Design the innermost of three nested drive shafts in a robot's forearm. It links a gear wheel in the elbow to the wrist. Distances run forward from the floor of the wheel's socket.

- Wheel socket: 17 mm involute spline, module 0.5, 32 teeth, 20°, from 3 to 25.
- Wrist socket: the same spline, from 882 to 904, with its floor at 907.
- Between the sockets it has no bearing. Round it turns a tube with a bore of 22 mm, which it must never touch.
- It must float endways and pull out of the wrist without tools.
- Peak torque is 24.6 N m and top speed 2,090 rpm.
- Make 3,000 a year.

Whirling decides this shaft, not strength. Between the middles of its sockets it spans about 0.88 m. A solid 17 mm bar would whirl at some 2,650 rpm. A tube of 17 × 9 is lighter for its stiffness and reaches 3,000, so it runs at 70% of that. A thicker one would cost clearance in the 22 mm bore, where 2.5 mm remain all round.

At 24.6 N m the tube sees 28 MPa in shear. The hob for the splines runs out in necks of 14.6 mm, where it is 47 MPa; C45 is ample. The necks have round flanks of 3.2 mm radius to soften the notch.

The tube is sawn to 906 mm, 1 mm less than the distance between the floors. Its ends are ground 0.04 under size, then splined over 24 mm, so it slides in and out by hand.

CAD program (build123d, mm):

```python
"""J6 shaft, along z, which points forward. The origin is the wrist centre, so the floor of the wheel's socket is at z = -1082."""

import math
from functools import cache
from itertools import pairwise
from typing import NamedTuple
from build123d import *

FOREARM_L = 1280
X = Vector(1, 0, 0)
Z = Vector(0, 0, 1)
STOCK = 3  # on the machined faces of castings
LEAD, EDGE_BREAK = 0.5, 1  # lead-in chamfer; the chamfer on flame-cut and cast rims that a hand meets
SLIDE = 0.04
KEYS = {24: (8, 7, 4), 32: (10, 8, 5), 45: (10, 6, 3.5)}
SPLINE_M = 0.5
HOB_ROOM = 6.5
NECK_R = 3.2
SLOT_TRAVEL = 2


class Round(NamedTuple):
    """A turned piece along z from start: (diameter, up to z) outside and inside; grooves outside and reliefs inside, as (diameter, from, to)."""
    start: float
    outside: list
    inside: list = []
    grooves: list = []
    reliefs: list = []


class Seat(NamedTuple):
    """A milled round face or bore: its floor is at `at`, and it opens toward `up`. cored: the hollow that is there before."""
    at: tuple
    up: Vector
    d: float
    depth: float = STOCK + 1
    cored: float = 0
    fit: bool = False
    lead: bool = True


class Ring(NamedTuple):
    """A milled ring groove between two diameters, with its floor at `at`."""
    at: tuple
    up: Vector
    bore: float
    d: float
    depth: float


class Pad(NamedTuple):
    """A milled flat, long by wide round `at`, with the corners that the cutter leaves."""
    at: tuple
    up: Vector
    long: float
    wide: float
    depth: float = STOCK + 1
    cutter: float = 50


class Rim(NamedTuple):
    """The chamfered edge of a face at `at`: round, or a square that is d across with corners of that radius. way: 1 outside, -1 in a bore."""
    at: tuple
    up: Vector
    d: float
    corner: float = 0
    way: int = 1


class Slot(NamedTuple):
    """A milled slot for a dowel, with its mouth at `at`: d wide, and SLOT_TRAVEL longer than that `along`."""
    at: Vector
    up: Vector
    along: Vector
    d: float
    depth: float


def spaced(count, first=0):
    return tuple(first + k * 360 / count for k in range(count))


def face_plane(at, up):
    """The plane of a face; its x is the link's x, or level where the face looks along x."""
    return Plane(Vector(at), x_dir=X if abs(up.X) < 0.01 else Z.cross(up), z_dir=up)


def polar(circle, angles):
    return [(circle / 2 * math.cos(math.radians(a)), circle / 2 * math.sin(math.radians(a))) for a in angles]


def corners(long, wide):
    return [(i * long / 2, j * wide / 2) for i, j in ((-1, -1), (1, -1), (1, 1), (-1, 1))]


def spline_teeth(d):
    return round(d / SPLINE_M) - 2


def spline_neck(d, low):
    """The groove behind a shaft's spline, a little under its root, that the hob runs out in."""
    return d - 4.8 * SPLINE_M, low, low + HOB_ROOM


GEARBOX_BACK = 150
BACKLASH = 0.08  # off each gear's teeth: a pair runs free with its centres 0.22 too close
SHAFTS = {"J4": (45, 34, GEARBOX_BACK + 108.5, 944.5, 28), "J5": (30, 22, GEARBOX_BACK + 76.5, 1077.5, 24), "J6": (17, 9, GEARBOX_BACK + 48.5, 1104.5, 24)}
SHAFT_SEATS = {"J4": (44, 40), "J5": (32, 120), "J6": (32, 32)}


def outline(points, plane=Plane.XY):
    """A sketch through (u, v) or (u, v, corner radius)."""
    with BuildSketch() as sketch:
        with BuildLine():
            Polyline([p[:2] for p in points], close=True)
        make_face()
        for u, v, radius in (p for p in points if len(p) > 2):
            fillet(sketch.vertices().sort_by_distance((u, v, 0))[0], radius)
    return plane * sketch.sketch


def spun(points, at=(0, 0, 0), up=Z):
    """A solid of revolution about `up` through `at`, from (radius, height) or (radius, height, corner radius)."""
    return face_plane(at, up) * Solid.revolve(outline(points, Plane.XZ).face(), 360, Axis.Z)


def slab(points, plane, low, high, edge=0):
    """An outline drawn out along its plane's normal, with its two rims rounded."""
    with BuildPart() as part:
        extrude(outline(points, plane.offset(low)), high - low, dir=plane.z_dir)
        if edge:
            fillet([e for f in part.faces().filter_by(Axis((0, 0, 0), plane.z_dir)) for e in f.edges()], edge)
    return part.part


def soft(points, radius, shift=(0, 0)):
    return [(u + shift[0], v + shift[1], radius) for u, v in points]


def tube(bore, d, low, high):
    return spun([(bore / 2, low), (d / 2, low), (d / 2, high), (bore / 2, high)])


def contour(start, steps, way):
    """The (radius, z) line of a row of diameters, with a lead-in on each outer corner; way is 1 outside, -1 in a bore."""
    points, low = [], start
    for k, (d, high) in enumerate(steps):
        r = d / 2
        before, after = (not 0 <= j < len(steps) or way * (d - steps[j][0]) > 3 * LEAD for j in (k - 1, k + 1))
        points += [(r - way * LEAD, low), (r, low + LEAD)] if before else [(r, low)]
        points += [(r, high - LEAD), (r - way * LEAD, high)] if after else [(r, high)]
        low = high
    return points


def turned(shape):
    """The revolve of a turned piece, less its grooves and reliefs."""
    bore = contour(shape.start, shape.inside, -1) or [(0, shape.start), (0, shape.outside[-1][1])]
    with BuildPart() as part:
        revolve(outline(contour(shape.start, shape.outside, 1) + bore[::-1], Plane.XZ), Axis.Z)
        for d, low, high in shape.grooves:
            add(tube(d, d + 8, low, high), mode=Mode.SUBTRACT)
        for d, low, high in shape.reliefs:
            add(tube(0, d, low, high), mode=Mode.SUBTRACT)
    return part.part


def edge_break(d, corner, way):
    """What the chamfer mill takes off the rim of a face on z = 0."""
    r, out = d / 2, way * EDGE_BREAK
    if not corner:
        return spun([(r - 2 * out, EDGE_BREAK), (r + out, -2 * EDGE_BREAK), (r + out, EDGE_BREAK)])
    with BuildPart() as part:
        Box(d + 2, d + 2, 2 * EDGE_BREAK)
        with BuildSketch(Plane.XY.offset(-EDGE_BREAK)):
            RectangleRounded(d, d, corner)
        extrude(amount=2 * EDGE_BREAK, taper=45, mode=Mode.SUBTRACT)
    return part.part


def dowel_slot(d, depth):
    with BuildPart() as part:
        with BuildSketch():
            SlotCenterToCenter(SLOT_TRAVEL, d)
        extrude(amount=-depth)
    return part.part


def machine(cuts):
    """Takes seats, rings, pads, rims, slots and holes off the part that is being built."""
    tools = []
    for cut in cuts:
        if isinstance(cut, Seat):
            r = cut.d / 2
            mouth = [(r, cut.depth - LEAD), (r + LEAD, cut.depth)] if cut.fit and cut.lead else [(r, cut.depth)]
            tools.append(spun([(0, 0), (r, 0), *mouth, (0, cut.depth)], cut.at, cut.up))
        elif isinstance(cut, Ring):
            tools.append(face_plane(cut.at, cut.up) * tube(cut.bore, cut.d, 0, cut.depth))
        elif isinstance(cut, Pad):
            tools.append(slab(soft(corners(cut.long, cut.wide), cut.cutter / 2), face_plane(cut.at, cut.up), 0, cut.depth))
        elif isinstance(cut, Slot):
            tools.append(Plane(cut.at, x_dir=cut.along, z_dir=cut.up) * dowel_slot(cut.d, cut.depth))
        elif isinstance(cut, Rim):
            tools.append(face_plane(cut.at, cut.up) * edge_break(cut.d, cut.corner, cut.way))
        else:
            r = cut.d / 2
            point = 0 if cut.flat else r / math.tan(math.radians(cut.point / 2))
            mouth = [(r, -cut.thread), (cut.tap / 2, -cut.thread), (cut.tap / 2, 1)] if cut.tap else [(r, 1)]
            hole = spun([(0, -cut.depth - point), (r, -cut.depth), *mouth, (0, 1)])
            tools += [face_plane(p, cut.up) * hole for p in cut.points]
    add(tools, mode=Mode.SUBTRACT, clean=False)


def key(shaft, length, z=0):
    """A round-ended parallel key where it lies on the +x side of its shaft."""
    wide, high, sunk = KEYS[shaft]
    with BuildPart() as part:
        with BuildSketch(Plane((shaft / 2 - sunk, 0, z), x_dir=Z, z_dir=X)):
            SlotOverall(length, wide)
        extrude(amount=high)
    return part.part


def half_tooth(module, teeth, r, backlash=BACKLASH):
    """Half the angle of a 20 degree involute tooth at radius r."""
    pitch, pressure = module * teeth / 2, math.radians(20)
    roll = math.acos(min(pitch * math.cos(pressure) / r, 1))
    return (math.pi * module / 2 - backlash) / (2 * pitch) + math.tan(pressure) - pressure - math.tan(roll) + roll


def spline_flanks(d, play, rises=(-1.25, 0, 1.2)):
    """The points of each flank, in turn round a spline that has a tooth on +x; rises: in modules above the pitch circle."""
    teeth = spline_teeth(d)
    radii = [SPLINE_M * (teeth / 2 + rise) for rise in rises]
    return [[polar(2 * r, [turn + side * math.degrees(half_tooth(SPLINE_M, teeth, r, -play))])[0] for r in radii[::-side]] for turn in spaced(teeth) for side in (-1, 1)]


@cache
def spline_section(d, play):
    arcs = [Edge.make_three_point_arc(*flank) for flank in spline_flanks(d, play)]
    return Wire([edge for arc, after in pairwise([*arcs, arcs[0]]) for edge in (arc, Edge.make_line(arc @ 1, after @ 0))])


def spline_gaps(d, low, high):
    """What the hob takes off a shaft."""
    return Pos(0, 0, low - LEAD) * Solid.extrude(Face(Wire.make_circle(d / 2 + 1), [spline_section(d, 0)]), Z * (high - low + 2 * LEAD))


def round_neck(d, low, high):
    """A spline's neck with a round flank on each side of its floor."""
    with BuildPart() as part:
        with BuildSketch(Plane.XZ):
            with Locations((d / 2 + NECK_R, (low + high) / 2)):
                SlotCenterToCenter(high - low, 2 * NECK_R, rotation=90)
        revolve(axis=Axis.Z)
    return part.part


def shaft_ends(name):
    """Where a drive shaft begins and ends, from the wrist centre."""
    return [x - FOREARM_L for x in SHAFTS[name][2:4]]


def shaft_keys(name):
    (back, front), length = shaft_ends(name), SHAFTS[name][4]
    return back + length / 2 + 3, front - length / 2 - 3


def finished(shape, cuts=(), slots=()):
    with BuildPart() as part:
        add(shape)
        if cuts:
            machine(cuts)
        if slots:
            add(list(slots), mode=Mode.SUBTRACT)
    return part.part


def shaft_splines(name):
    (back, front), (d, *_, length) = shaft_ends(name), SHAFTS[name]
    return [] if d in KEYS else [(d, back, back + length), (d, front - length, front)]


def shaft_necks(name):
    return [spline_neck(d, high if low == shaft_ends(name)[0] else low - HOB_ROOM) for d, low, high in shaft_splines(name)]


def shaft_shape(name):
    """Drawn tube, ground at both ends where hubs slide on or a seal runs."""
    d, (back, front), (rear_seat, front_seat) = SHAFTS[name][0], shaft_ends(name), SHAFT_SEATS[name]
    return Round(back, [(d - SLIDE, back + rear_seat), (d, front - front_seat), (d - SLIDE, front)])


name = "J6"

d, bore, _, _, length = SHAFTS[name]
keys = [key(d, length, z) for z in shaft_keys(name) if d in KEYS]
necked = finished(turned(shaft_shape(name)), slots=[tube(0, bore, *shaft_ends(name)), *keys, *(round_neck(*neck) for neck in shaft_necks(name))])

result = finished(necked, slots=[spline_gaps(*spline) for spline in shaft_splines(name)])
```
